A plug-in server power supply has to lock itself in its bay and let go when a thumb pushes sideways with at most 15 N. Take x right and y inward from the centre of the front panel's outer face, with heights from the latch's centreline. The case's left wall lies between x −38 and −37. It offers a 3 mm rivet at y 40.3, a guide collar 3.4 mm across at y 32, and a window 6.4 mm high from y 11.1 to 19. The bay's catch edge is at y 11, just outside the wall, and may push back with 80 N. In the panel, a slot 6.4 mm high from x −32.9 to −23.8 limits the stroke. From x −30.4 to −23.8 it is open at the top, so that the strip can be lowered in with its grip on. A plastic grip will be moulded on in front, between x −34 and −24.5, y −17.5 and −4. Make 100,000 a year for dry indoor use.

One strip can be spring, hook and stem. It is 420 stainless steel, 0.6 mm thick, blanked and bent soft, then hardened. The root is 11 mm wide where it is riveted, and a 3.7 mm hole over the collar keeps it from turning. It then narrows to 5.6 mm to pass the window and slot.

A 34° ramp leads to a hook 2.5 mm outside the wall. Its face is square, so a pull does not cam it inward. At 80 N, acting 1.8 mm off the strip's line, bending is 144/0.336 = about 430 MPa.

A thumb force of about 9 N should bring the stem to the slot's end. At the guide hole that gives 9 × 45/0.44 = 920 MPa, which needs the hardened temper. In front, the strip cranks 5.6 mm sideways into a 3.6 mm tang, and a 1.2 mm hole there keys the grip.

CAD program (CadQuery, mm):

```python
"""Latch leaf."""

from math import copysign, radians, tan
import cadquery as cq

WIDTH = 76
BASE_T = 1
SIDE = WIDTH / 2
INSIDE = SIDE - BASE_T
CORNER = 0.5
LEAF_T = 0.6
LEAF_R = 0.9
LEAF_WIDTH = 5.6
LEAF_ROOT_WIDTH = 11
LEAF_END, LEAF_SHOULDER, LEAF_NECK = 45, 24, 19.5
RIVET_Y = 40.3
RIVET_D = 3
GUIDE_Y = 32
GUIDE_HOLE = 3.7
RAMP_Y = 18.6
RAMP_ANGLE = 34
CATCH_Y = 11.8
STEM_X, CRANK_Y, TANG_X, TANG_END, TANG_WIDTH, TANG_HOLE = -32.6, -9.5, -27, -15.5, 3.6, 1.2
THUMB_Y = (-17.5, -4)
LEAF_X = -INSIDE + LEAF_T / 2
TANG_Z = (LEAF_WIDTH - TANG_WIDTH) / 2


def both_sides(half):
    """The corners of the right half, with their mirror image before them."""
    return [(-u, *rest) for u, *rest in reversed(half)] + half


LEAF_LINE = [(LEAF_X, LEAF_END), (LEAF_X, RAMP_Y), (LEAF_X - (RAMP_Y - CATCH_Y) * tan(radians(RAMP_ANGLE)), CATCH_Y),
             (STEM_X, CATCH_Y), (STEM_X, CRANK_Y), (TANG_X, CRANK_Y), (TANG_X, TANG_END)]
LEAF_EDGE = both_sides([  # z, y
    (LEAF_ROOT_WIDTH / 2, LEAF_END, 1), (LEAF_ROOT_WIDTH / 2, LEAF_SHOULDER, 1), (LEAF_WIDTH / 2, LEAF_NECK, 1)])
LEAF_EDGE += [(LEAF_WIDTH / 2, TANG_END, CORNER), (TANG_Z - TANG_WIDTH / 2, TANG_END, CORNER), (TANG_Z - TANG_WIDTH / 2, THUMB_Y[1] + 0.5, 1), (-LEAF_WIDTH / 2, -CORNER, 1)]
LEAF_HOLES = {(0, RIVET_Y): RIVET_D + 0.1, (0, GUIDE_Y): GUIDE_HOLE, (TANG_Z, TANG_END + 2.5): TANG_HOLE}  # diameters; the last keys the thumb tab


def outline(corners):
    """A block across the part, with rounded corners."""
    block = cq.Workplane("ZY").polyline([c[:2] for c in corners]).close().extrude(WIDTH)
    for u, v, radius in corners:
        block = block.edges(cq.selectors.NearestToPointSelector((-WIDTH / 2, v, u))).fillet(radius)
    return block


def bent(line, thickness, radius):
    """The section of a sheet that is bent along its middle line."""
    middle_r = radius + thickness / 2
    half = thickness / 2
    up = cq.Vector(0, 0, 1)
    points = [cq.Vector(*p) for p in line]

    start = points[0] + up.cross((points[1] - points[0]).normalized()) * half
    section = cq.Workplane("XY").moveTo(start.x, start.y)
    # down the left side of the line, then back along the other side
    for way in (points, points[::-1]):
        for before, corner, after in zip(way, way[1:], way[2:]):
            a, b = (corner - before).normalized(), (after - corner).normalized()
            turn = copysign(1, a.cross(b).z)
            setback = middle_r * tan(a.getAngle(b) / 2)
            bend_start, bend_end = corner - a * setback, corner + b * setback
            centre = bend_start + up.cross(a) * (turn * middle_r)
            p0 = bend_start + up.cross(a) * half
            p1 = centre + (corner - centre).normalized() * (middle_r - turn * half)
            p2 = bend_end + up.cross(b) * half
            section = section.lineTo(p0.x, p0.y).threePointArc((p1.x, p1.y), (p2.x, p2.y))
        across = up.cross((way[-1] - way[-2]).normalized()) * half
        p0, p1 = way[-1] + across, way[-1] - across
        section = section.lineTo(p0.x, p0.y).lineTo(p1.x, p1.y)
    return section.close()


leaf = bent(LEAF_LINE, LEAF_T, LEAF_R).extrude(LEAF_ROOT_WIDTH / 2, both=True)
leaf = leaf.intersect(outline(LEAF_EDGE))
for place, diameter in LEAF_HOLES.items():
    leaf = leaf.cut(cq.Workplane("ZY").pushPoints([place]).circle(diameter / 2).extrude(WIDTH))

result = leaf
```
